Heater cables on the outside of a machine column run from a transformer up to a controller box, and from that box back round the column to a sealing bar. They need a closed way between the two units.

Datum: the column's front edge and its outer face.
- The column is 520 mm deep.
- The box has five cable glands pointing down, 30 mm off the face, at 95, 155, 215, 275 and 335 mm from the front edge.
- Three cables come from below, under three of these glands. Two come down from the box and leave toward the column's rear.
- The cables are 7 and 10 mm thick.
- About 380 mm of height is free between the transformer and the glands.
- The column travels with the machine. One in each line, ten a year.

Three cables cross the space and two turn off to the rear, so the part needs holes above and below and an open end. A piece of rectangular tube does all of that without folding or a lid.

I take 60 x 110 x 2 mm S235 tube, sawn to the column's full depth of 520 mm and welded to its face. At 60 mm wide its middle lies 30 mm off the face, right under the glands, so the cables drop in straight. The 110 mm height gives the two outgoing cables room to bend toward the rear.

Five 20 mm holes go through both the top and the bottom wall in one drilling. They pass a 10 mm cable with 5 mm all round. Only three of the lower holes are used; the other two stay open, the price of drilling straight through.

The tube alone doesn't close the way. It covers 110 of the 380 mm, so cables without a sleeve would stand bare over the other 270, and at the holes and the rear end they would rub on edges of 2 mm steel as the column travels. So I have all these edges deburred, and put each cable in a corrugated plastic sleeve, 12 mm inside and 16 mm outside. On the three cables from below it reaches from unit to unit, on the two outgoing ones from the box to past the tube's rear end. The sleeve passes the 20 mm holes with 2 mm all round, and beside one that crosses the tube 20 mm of the 56 mm inside width stay free for an outgoing one. The sleeves go on with the cables, so the model below shows the tube alone.

The part in CadQuery (millimetres):

```python
"""Column duct. Origin in the tube's middle, 260 behind the column's front edge and 30 off its face; y runs toward the rear, z up."""

import cadquery as cq

COLUMN_Y = 520
COLUMN_DUCT = (60, 110, 2)  # wide, high, wall
COLUMN_DUCT_HOLE = 20  # passes a cable in its 16 mm sleeve; deburred inside and out, like the tube's sawn ends
UNIT_BOX_AT = (215, 1578)
UNIT_GLANDS = (-120, -60, 0, 60, 120)


def box_tube(size, length):
    """Cold-formed rectangular tube along y."""
    wide, high, wall = size
    outside = cq.Workplane("XY").box(wide, length, high).edges("|Y").fillet(2 * wall)
    inside = cq.Workplane("XY").box(wide - 2 * wall, length, high - 2 * wall).edges("|Y").fillet(wall)
    return outside.cut(inside)


duct = (
    box_tube(COLUMN_DUCT, COLUMN_Y)
    .faces(">Z")
    .workplane(origin=(0, 0, 0))
    .pushPoints([(0, UNIT_BOX_AT[0] - COLUMN_Y / 2 + y) for y in UNIT_GLANDS])
    .hole(COLUMN_DUCT_HOLE)
)

result = duct
```
